- Protects the tube vial that slopes are measured with, and lets it be tilted slightly when it is set.
- Vial: 5 mm across, 12 long, cemented; its middle must be visible from above.
- Datum: the sleeve's axis, and the inner face of the first of two bracket ears, which stand 21 mm apart.
- An M2 × 3 screw holds each end through its 0.8 mm ear.
- The far end is closed by a plug, 2.5 mm thick, with a 5.15 mm spigot 1.5 mm long.
- Bracket plate 3.6 mm below the axis, joined to each ear by a bend of 0.8 mm inside radius; a moving lifter 3.9 mm above it.
- Sits just under a compass needle. Make 1,500 a year.

Room below the axis sets the outside: 7 mm clears the bracket's plate by 0.1 mm. The length is 21 − 2.5 = 18.5 mm, so sleeve and plug together fill the space between the ears.

It is turned from C360 brass rod and bored from one end. The 5.2 mm bore gives the vial 0.1 mm of cement all round and takes the plug's spigot. It stops 3.5 mm short of the closed end, and that solid end has the M2 hole. The screw reaches 2.2 mm into it.

The window is one pass of an 8 mm cutter across the top, 2 mm deep, centred 9.5 mm from the closed end. That is the middle of a vial pushed home: 3.5 + 6. The cut opens the bore about 4 mm wide, and the 0.9 mm wall stays whole underneath. A 0.8 mm chamfer takes the outer edge of the closed end clear of the bend at the ear's foot. With 0.5 mm the edge lies 3.6 − 3 = 0.6 mm above the plate, where the bend still stands out 0.8 − √(0.8² − 0.2²) = 0.03 mm. With 0.8 mm it lies 3.6 − 2.7 = 0.9 mm up, 0.1 mm above the bend, which is about all that this end can drop before the sleeve meets the plate. The plug meets the same bend at the second ear, so I'm asking its designer for a 0.8 mm chamfer on its outer edge. The model below lacks the plug.

CAD program (FreeCAD, mm):

```python
"""Level sleeve. Its axis is z, from the first ear's inner face; +x is up."""

import FreeCAD as App
import Part
from FreeCAD import Vector

TUBE_D = 7
TUBE_L = 21
TUBE_BORE = 5.2
TUBE_END = 3.5
TUBE_CHAMFER = 0.8  # clears the bend at the ear's foot
PLUG_L = 2.5
WINDOW_AT = 9.5
WINDOW_D = 8
WINDOW_DEPTH = 2

length = TUBE_L - PLUG_L
foot = Part.makeCone(TUBE_D / 2 - TUBE_CHAMFER, TUBE_D / 2, TUBE_CHAMFER)
body = Part.makeCylinder(TUBE_D / 2, length - TUBE_CHAMFER, Vector(0, 0, TUBE_CHAMFER))
hole = Part.makeCylinder(1, length)
bore = Part.makeCylinder(TUBE_BORE / 2, length - TUBE_END, Vector(0, 0, TUBE_END))
sleeve = foot.fuse(body).cut(hole).cut(bore)

# The cutter's path along y, which takes the window out of the top.
window = Part.makeCylinder(
    WINDOW_D / 2,
    2 * TUBE_D,
    Vector((TUBE_D + WINDOW_D) / 2 - WINDOW_DEPTH, -TUBE_D, WINDOW_AT),
    Vector(0, 1, 0),
)

result = sleeve.cut(window).removeSplitter()
Part.show(result)
```
